Please design the latching plug for an LC fibre connector, 2,000,000 a year. Millimetres; y runs back from the nose, z up from the ferrule's axis.

IEC 61754-20 fixes: body 4.47 square; nose bore 3.1, 3.4 deep; latch root 3.3 wide, top z3.415; lever 2.3 wide; ears 4.3 wide, top z5.05, catching at y8.6.

Inside, a 2.5 hexagonal flange rests at y3.15 on its 30° cone (2.0 across in front) and slides back 1.3. A rigid square stub reaches forward to y6.85. It is 3.39 wide at y12.75, narrows 1.2° a side forward and flares 10° behind. Its side barbs (x±1.91, 1.5 high) and bottom key (1.7 wide, barbs x±1.2) catch at y9.6. The stub's wall, y13.6, has two mortises 0.9 wide, 2.6 apart, below z-1.7, to y14.8.

A thumb bar at y13.4, z6.95 pushes the latch 4 down. Pull 30 N; -20 to 60 °C, damp; V-0.

The ears must sink 1.64 mm to pass where the root does, so the latch needs a plastic that stretches about 4 % and returns. The plug is injection-moulded in unfilled V-0 PEI, in an easy-flowing grade that also fills walls of about 0.5 mm.

The leaf is 0.88 mm thick at the root and thins toward the lever, to spread the bend. The gap under it ends in a full round. The lever's underside rises at 26°, so it lands on the body only when the ears are low enough. The catch face reaches down to z 3.92, which keeps the 30 N thrust close to the leaf.

The stub's barbs are rigid, so the plug must give. A 1.8 mm split underneath lets its sides spring until the barbs drop into three windows. The split's lips run on as two tenons, 0.8 by 0.4 mm, which enter the mortises and keep it from opening under load.

Damp PA6 falls short of 30 N even at room temperature, and far short at 60 °C: the thrust, 0.89 mm above the middle of the leaf at y4.5, where it has thinned to 0.8 mm, bends it with 27 N·mm, and damp PA6 bears only about 24 at room temperature (45 MPa), which is 27 N, and 13 at 60 °C (25 MPa), which is 15 N. So the plug is of PEI, whose leaf bears about 45 N·mm at 60 °C (85 MPa) and still takes the latch's 4 %. The mould is cut for PEI's shrinkage, 0.5 to 0.7 %, and runs at about 150 °C with dried pellets. Conditioned samples must be pull-tested, at 60 °C too.

CAD program (FreeCAD, mm):

```python
"""Plug, moulded in unfilled V-0 PEI."""

from math import atan2, cos, radians, sin, tan

import FreeCAD as App
import Part
from FreeCAD import Vector

PLAY = 0.1
PLUG_W = 4.47
PLUG_R = 0.4
PLUG_L = 13.4
NOSE_EDGE = 0.3
LATCH_EDGE = 0.15
NOSE_D, NOSE_L = 3.1, 3.4
ROOT_W, LEVER_W, EAR_W = 3.3, 2.3, 4.3
ROOT_Y, ROOT_Z, FLAT_Y = 1.2, 5.65 - PLUG_W / 2, 4.0
CATCH_Y, EAR_Z, EAR_H, EAR_L = 8.6, 5.05, 0.8, 1.6
GAP_Y, GAP_H, GAP_FLAT_Y = 2.4, 0.3, 3.0  # the narrow end of the gap under the latch
HEEL_Z = EAR_Z - (ROOT_Z - PLUG_W / 2) + PLAY / 2  # the catch's lower edge, which keeps the port's thrust close to the leaf
LEAF_T = 0.78
LATCH_SLOPE = 14
RELIEF = 26  # the lever's underside rises so steeply that it lands only when the ears are as low as the root
RAMP_FOOT, RAMP_TOP = (6.5, 3.85), (7.2, 4.85)
TIP_Y, TIP_Z, TIP_T, TIP_L = 13.4, 6.9, 0.8, 2.8
WINDOW_Y, WINDOW_L, WINDOW_H = 9.6, 1.2, 1.6
SEAT_D, PLUG_BORE, BORE_R, FLARE, SPLIT_Y, SPLIT_W = 2.4, 3.45, 0.3, 0.15, 4.4, 1.8
BORE_TAPER, FLARE_ANGLE = 1.2, 10
FLARE_L = FLARE / tan(radians(FLARE_ANGLE))
TENON_Y, TENON_END, TENON_W, TENON_T, TENON_LEAD = PLUG_L - FLARE_L, 14.6, 0.8, 0.4, 0.6
FERRULE_Y, FERRULE_FREE = CATCH_Y - 10.4, 4.95
TRAVEL = 1.3
FLANGE_Y = FERRULE_Y + FERRULE_FREE
FLANGE_AF = 2.5
FLANGE_NOSE = 2.0
CONE = 30
HEAD_L = 2.4
SPRING_Y = FLANGE_Y + HEAD_L
STUB_Y = SPRING_Y + TRAVEL
KEY_BARB = 0.3
CATCH_W = SPLIT_W + 2 * KEY_BARB + PLAY
TOL = 1e-4

ORIGIN, X, Y = Vector(0, 0, 0), Vector(1, 0, 0), Vector(0, 1, 0)


def polygon_face(points):
    return Part.Face(Part.makePolygon(points + points[:1]))


def plan(points, z=0):
    """Points given as (x, y), at height z."""
    return [Vector(x, y, z) for x, y in points]


def side_view(width, points):
    """Points given as (y, z), on the -X side of a piece of this width."""
    return [Vector(-width / 2, y, z) for y, z in points]


def level_arc(start, end):
    """An arc in the side view that leaves start level and rises to end."""
    run, rise = end.y - start.y, end.z - start.z
    r = (run**2 + rise**2) / (2 * rise)
    a = atan2(rise, run)
    return Part.Arc(start, start + Vector(0, r * sin(a), r * (1 - cos(a))), end).toShape()


def cross_edges(shape, y, z):
    """The edge along X at (y, z) of a piece centred on X = 0."""
    return [e for e in shape.Edges if (e.CenterOfMass - Vector(0, y, z)).Length < TOL]


def cone_y(d):
    """Where the flange's cone and its seat are d across."""
    return FLANGE_Y + (d - FLANGE_NOSE) / 2 / tan(radians(CONE))


def square_taper(width, rear, front):
    """A stub, or its bore in the plug: a rounded square, flared at the rear, that narrows toward the nose."""
    core = width / 2 - BORE_R  # the corners are round about this point all along
    waist = rear - FLARE_L
    profile = polygon_face(plan([
        (core, rear),
        (width / 2 + FLARE, rear),
        (width / 2, waist),
        (width / 2 - (waist - front) * tan(radians(BORE_TAPER)), front),
        (core, front),
    ], core))
    side = profile.extrude(Vector(0, 0, -2 * core))
    corner = profile.revolve(Vector(core, 0, core), Vector(0, -1, 0), 90)
    middle = Part.makeBox(2 * core, rear - front, 2 * core, Vector(-core, front, -core))
    around = [s.rotated(ORIGIN, Y, angle) for angle in (0, 90, 180, 270) for s in (side, corner)]
    return middle.multiFuse(around).removeSplitter()


def key(width, front, rear, depth):
    """The round-nosed key under a stub, or the split in the plug that takes it."""
    a, b, nose, c, d = plan([
        (-width / 2, rear),
        (-width / 2, front + width / 2),
        (0, front),
        (width / 2, front + width / 2),
        (width / 2, rear),
    ])
    outline = Part.Wire([
        Part.makeLine(a, b),
        Part.Arc(b, nose, c).toShape(),
        Part.makeLine(c, d),
        Part.makeLine(d, a),
    ])
    return Part.Face(outline).extrude(Vector(0, 0, -depth))


def plug_room():
    # The flange's cone seat and hexagon, the stub's bore, and a split underneath that lets the sides spring over the barbs
    corners = (FLANGE_AF + 1.5 * PLAY) / cos(radians(30))
    hexagon = polygon_face([
        Vector(corners / 2 * cos(radians(a)), 0, corners / 2 * sin(radians(a))) for a in range(0, 360, 60)
    ]).extrude(Vector(0, PLUG_L, 0))
    seat = polygon_face(plan([
        (0, NOSE_L),
        (SEAT_D / 2, NOSE_L),
        (SEAT_D / 2, cone_y(SEAT_D)),
        (corners, cone_y(2 * corners)),
        (corners, STUB_Y),
        (0, STUB_Y),
    ])).revolve(ORIGIN, Y, 360)
    room = seat.common(hexagon)
    room = room.fuse(square_taper(PLUG_BORE, PLUG_L, STUB_Y - PLAY))
    room = room.fuse(key(SPLIT_W, SPLIT_Y, PLUG_L, PLUG_W / 2 + PLAY))
    return room.removeSplitter()


top, slope = PLUG_W / 2, tan(radians(LATCH_SLOPE))
knee = RAMP_FOOT[0], RAMP_FOOT[1] - LEAF_T


def under(y):
    return y, HEEL_Z + (y - CATCH_Y) * tan(radians(RELIEF))


def over(y):
    return y, RAMP_TOP[1] + (y - RAMP_TOP[0]) * slope


plug = Part.makeBox(PLUG_W, PLUG_L, PLUG_W, Vector(-PLUG_W / 2, 0, -PLUG_W / 2))
plug = plug.makeFillet(PLUG_R, [e for e in plug.Edges if abs(e.CenterOfMass.y - PLUG_L / 2) < TOL])
nose = min(plug.Faces, key=lambda f: f.CenterOfMass.y)
plug = plug.makeFillet(NOSE_EDGE, nose.Edges)

# Latch: root, a spring leaf that thins so as to bend evenly, lever, and the ears that catch in the port
root = side_view(ROOT_W, [(GAP_Y, top), (ROOT_Y, top), (ROOT_Y, ROOT_Z), (FLAT_Y, ROOT_Z)])
catch = side_view(ROOT_W, [RAMP_FOOT, (CATCH_Y, EAR_Z - EAR_H / 2), under(CATCH_Y), knee])
gap = side_view(ROOT_W, [
    (GAP_FLAT_Y, top + GAP_H),
    (GAP_Y, top + GAP_H),
    (GAP_Y - GAP_H / 2, top + GAP_H / 2),
])
outline = Part.Wire([
    *Part.makePolygon(root).Edges,
    level_arc(root[-1], catch[0]),
    *Part.makePolygon(catch).Edges,
    level_arc(gap[0], catch[-1]),  # level where it leaves the flat of the gap
    Part.makeLine(gap[0], gap[1]),
    Part.Arc(gap[1], gap[2], root[0]).toShape(),
])
leaf = Part.Face(outline).extrude(Vector(ROOT_W, 0, 0))
leaf = leaf.makeFillet(PLUG_R, cross_edges(leaf, ROOT_Y, ROOT_Z))
leaf = leaf.makeFillet(LATCH_EDGE, [
    e for e in leaf.Edges
    if abs(e.CenterOfMass.y - ROOT_Y) < TOL and abs(e.CenterOfMass.x) > TOL
])

lever = polygon_face(side_view(LEVER_W, [
    RAMP_FOOT,
    knee,
    under(CATCH_Y),
    under(TIP_Y),
    (TIP_Y, TIP_Z),
    (TIP_Y - TIP_T, TIP_Z),
    over(TIP_Y - TIP_L),
    RAMP_TOP,
])).extrude(Vector(LEVER_W, 0, 0))
lever = lever.makeFillet(NOSE_EDGE, [
    e for e in lever.Edges
    if abs(e.CenterOfMass.x) < TOL and e.CenterOfMass.z > RAMP_TOP[1] - PLAY
])
lever = lever.makeFillet(LATCH_EDGE, [
    e for e in lever.Edges
    if abs(e.CenterOfMass.z - TIP_Z) < TOL and abs(e.CenterOfMass.x) > TOL
])

low, toe = EAR_Z - EAR_H, CATCH_Y - EAR_L
ear = polygon_face(side_view(EAR_W, [
    (toe, low - 0.3),
    (CATCH_Y, low),
    (CATCH_Y, EAR_Z),
    (CATCH_Y - 0.3, EAR_Z),
    (toe, low + 0.1),
])).extrude(Vector(EAR_W, 0, 0))
ear = ear.makeFillet(2 * PLUG_R, cross_edges(ear, CATCH_Y - 0.3, EAR_Z))

plug = plug.fuse(leaf).fuse(lever).fuse(ear).removeSplitter()
plug = plug.cut(Part.makeCylinder(NOSE_D / 2, NOSE_L, ORIGIN, Y))
plug = plug.cut(plug_room())

# The split's lips run on as two tenons, which the mortises in the stub's wall tie together
inner, outer = SPLIT_W / 2, SPLIT_W / 2 + TENON_W
tenon = polygon_face(plan([
    (inner, TENON_Y),
    (outer, TENON_Y),
    (outer, TENON_END - TENON_LEAD),
    (outer - TENON_LEAD, TENON_END),
    (inner, TENON_END),
], -top)).extrude(Vector(0, 0, TENON_T))
plug = plug.fuse(tenon).fuse(tenon.mirror(ORIGIN, X)).removeSplitter()

# windows for the stub's barbs
window_front = WINDOW_Y - WINDOW_L
plug = plug.cut(Part.makeBox(PLUG_W, WINDOW_L, WINDOW_H, Vector(-PLUG_W / 2, window_front, -WINDOW_H / 2)))
plug = plug.cut(Part.makeBox(CATCH_W, WINDOW_L, PLUG_W, Vector(-CATCH_W / 2, window_front, -PLUG_W)))

result = plug.removeSplitter()
Part.show(result)
```
